In a rubber-track tensioner, the front idler's fork has two side plates 35.2 mm apart, and this piece joins them and takes the push of an M12 screw. Measured from the idler's axle, the screw presses rearward-to-forward at 52 mm above it, the side plates reach 32.6 mm above and below, the idler's rim ends 75 mm behind the axle, and the fixed beam comes as near as 88 mm when the fork is drawn back; the belt's horns pass 97 mm above. The screw may push with 1,400 N among snow, grit and salt, and 40 pieces are used a year.

The screw acts 19.4 mm above the side plates, so the bridge is a short cantilever, and bending at the plates' upper edge sets its thickness. With 8 mm plate the stress is 1,400 × 19.4 / (35.2 × 8² / 6) = 72 MPa. At 4 mm it would be 290 MPa, above the 235 MPa yield of S235.

It is a flat plate, laser cut, welded between the side plates and powder coated with the fork. The width of 35.2 spaces the two plates, so it also sets the fork's width for welding.

The plate runs from 21 below the axle to 64 above. That leaves 12 mm of steel over the screw's centre, well under the belt's horns. The top corners are rounded to 8 mm. Its 8 mm fit in the 13 mm between idler and beam.

The model, in build123d:

```python
"""Fork bridge. Joins the fork's side plates and stands up to meet the tension screw.

x runs across and y up from the height of the idler's axle. z = 0 is the rear face, which the screw presses, 87 mm behind the axle; z runs forward.
"""

from build123d import *

PLATE_T = 4
TREAD_H = 12
CARCASS = 14
IDLER_D = 150
IDLER_Z = TREAD_H + CARCASS + IDLER_D / 2
BEAM_W = 52
BEAM_TOP = 138
BEAM_GAP = BEAM_W - 2 * PLATE_T
FORK_PLAY = 0.8  # the fork's sideways play inside the beam, for powder coat and welding
FORK_GAP = BEAM_GAP - 2 * PLATE_T - FORK_PLAY
FORK_H = 52
GUSSET_T = 8
TENSION_Z = BEAM_TOP + 15

with BuildPart() as bridge:
    with BuildSketch() as outline:
        with Locations((0, -FORK_H / 2 + 5)):
            Rectangle(FORK_GAP, TENSION_Z + 12 - IDLER_Z + FORK_H / 2 - 5, align=(Align.CENTER, Align.MIN))
        fillet(outline.vertices().group_by(Axis.Y)[-1], 8)
    extrude(amount=GUSSET_T)

result = bridge.part
```
